Corner posts tie a load deck to its feet and to the rails that hold the load. Heights are from the top of the foot plate.

- At 31 mm, two 38.1 mm square deck tubes meet the post on adjacent faces, centred on it.
- At 144 mm, 28.6 mm round rails meet it on one or both of those faces.
- A plate closes the top, which may be up to 300 mm high.

All joints are permanent, and the closed post is painted and stands in rain.

Each post carries 1.9 kN at rest, three times that in a shock. On a 35 degree bank a 700 kg load may lean on one rail; two posts share its 3.9 kN. Four posts a robot, 120 a year.

Tubes of 38.1 mm have to land on flat faces, so the post is square tube of the same size, sawn to 168.7 mm. That leaves 10 mm above the round rail for its weld.

The leaning load settles the wall. Half of 3.9 kN acts at 144 mm, and the deck tubes hold the post up to 50 mm: 1.97 kN × 94 mm = 185 N m. With a 2.3 mm wall that gives about 53 MPa, low for S355. The upright load adds less than 20 MPa.

Foot and cap close the tube, and hot air would blow through the last weld. A 4 mm hole at 80 mm, between deck tube and rail, lets it out and is welded shut last.

CAD program (OpenSCAD, mm):

```openscad
// Deck post.

$fn = 96;
eps = 0.01;

COVER_T = 2.28;
PLATE_T = 6.35;
HEAVY_T = 12.7;
HULL_TOP = 680;
POST = 38.1;
POST_WALL = 2.3;
POST_R = 4.5;
POST_TOP = 870;
POST_BASE = HULL_TOP + HEAVY_T + PLATE_T;
// lets the air out of a welded tube, in a side wall near mid-height, and is welded shut last
VENT_DRILL = 4;
VENT_AT = 80;

module rounded_square(size, r) {
    offset(r = r) square(size - 2 * r, center = true);
}

module square_tube(size, wall, r) {
    difference() {
        rounded_square(size, r);
        rounded_square(size - 2 * wall, r - wall);
    }
}

module vented_tube(size, wall, r, length) {
    difference() {
        linear_extrude(height = length) square_tube(size, wall, r);
        translate([size / 2 - 2 * wall, 0, VENT_AT])
            rotate([0, 90, 0])
                cylinder(d = VENT_DRILL, h = 2 * wall + eps);
    }
}

POST_L = POST_TOP - COVER_T - POST_BASE;

module deck_post() {
    vented_tube(POST, POST_WALL, POST_R, POST_L);
}

deck_post();
```
